- Connects a screen housing to the top of a tubular mast on a factory carrier.
- Datum: centre of the tube's top edge; x across, y to the rear, z up.
- Tube: 90 × 50 outside, 3 mm wall, 6 mm outer corners; two 5.5 mm holes in its rear wall at x ±21, z -30.
- Housing: plastic floor 15 thick with a 32 mm hole; above it a 5 mm steel plate with M5 threads at x ±32, y ±12.
- Three leads of 5 mm run from tube to housing.
- Load: 250 N from the front or side, 272 above the datum.
- The housing must come off without play returning, and no fastener may show from the front.
- Yearly need: 150.

The push gives 250 × 0.272 = 68 N m at the tube's mouth. A solid plug takes it: a 20 mm high top block with the tube's outline rests on the rim, and a spigot reaches 40 down inside.

The spigot is 82.8 × 42.8, 1.2 smaller than the tube's inside, because the tube's inside varies. It sits 0.6 to the rear. Two M5 screws through the tube's rear wall pull it against that wall and take up the play in that direction; if they alone hold the moment, each pulls about 1.1 kN. Their threads are 11 deep.

Four 5.5 mm holes run the full 60 mm. Long bolts pass up through them into the steel plate and clamp the plastic floor between two metal faces, so the plastic isn't threaded. A 32 mm bore matches the floor's and passes the leads.

It is milled from both ends in 6061-T6; a casting tool isn't worth it at this number.

CAD program (CadQuery, mm):

```python
"""Neck. Plugs the top of the mast and carries the head; z = 0 lies on the tube."""

import cadquery as cq

CLEAR = {3: 3.4, 4: 4.5, 5: 5.5, 6: 6.6, 8: 9}
LEAD_IN = 0.5
MAST_W = 90
MAST_R = 6
MAST_D, MAST_WALL = 50, 3
NECK_H = 20
SPIGOT_H, SPIGOT_PLAY, NECK_BORE, NECK_BOLT, NECK_SCREW = 40, 1.2, 32, (32, 12), (21, 30)


def pair(x, y=0):
    return [(-x, y), (x, y)]


def four(x, y, at=(0, 0)):
    return [(at[0] + a, at[1] + b) for b in (-y, y) for a in (-x, x)]


def blind_thread(body, plane, points, d, depth):
    """A tapped hole, and the tapping drill's hole under it."""
    pitch = {3: 0.5, 4: 0.7, 5: 0.8, 6: 1, 8: 1.25}[d]
    thread = cq.Workplane(plane).pushPoints(points).circle(d / 2).extrude(depth)
    drill = cq.Workplane(plane).pushPoints(points).circle((d - pitch) / 2).extrude(depth + 3 * pitch)
    return body.cut(thread).cut(drill)


SPIGOT = (MAST_W - 2 * MAST_WALL - SPIGOT_PLAY, MAST_D - 2 * MAST_WALL - SPIGOT_PLAY)
NECK_SHIFT = SPIGOT_PLAY / 2  # the spigot is drawn against the tube's rear wall

spigot = (
    cq.Workplane("XY", origin=(0, NECK_SHIFT, -SPIGOT_H))
    .box(*SPIGOT, SPIGOT_H, centered=(True, True, False))
    .edges("|Z")
    .fillet(MAST_R - 1)
    .faces("<Z")
    .chamfer(2 * LEAD_IN)
)

part = (
    cq.Workplane("XY")
    .box(MAST_W, MAST_D, NECK_H, centered=(True, True, False))
    .edges("|Z")
    .fillet(MAST_R)
    .union(spigot)
    .faces(">Z")
    .workplane(origin=(0, 0, NECK_H))
    .hole(NECK_BORE)
    .faces(">Z")
    .workplane(origin=(0, 0, NECK_H))
    .pushPoints(four(*NECK_BOLT))
    .hole(CLEAR[5])
)

rear = cq.Plane(origin=(0, MAST_D / 2 - MAST_WALL, -NECK_SCREW[1]), xDir=(1, 0, 0), normal=(0, -1, 0))
part = blind_thread(part, rear, pair(NECK_SCREW[0]), 5, 11)

result = part
```
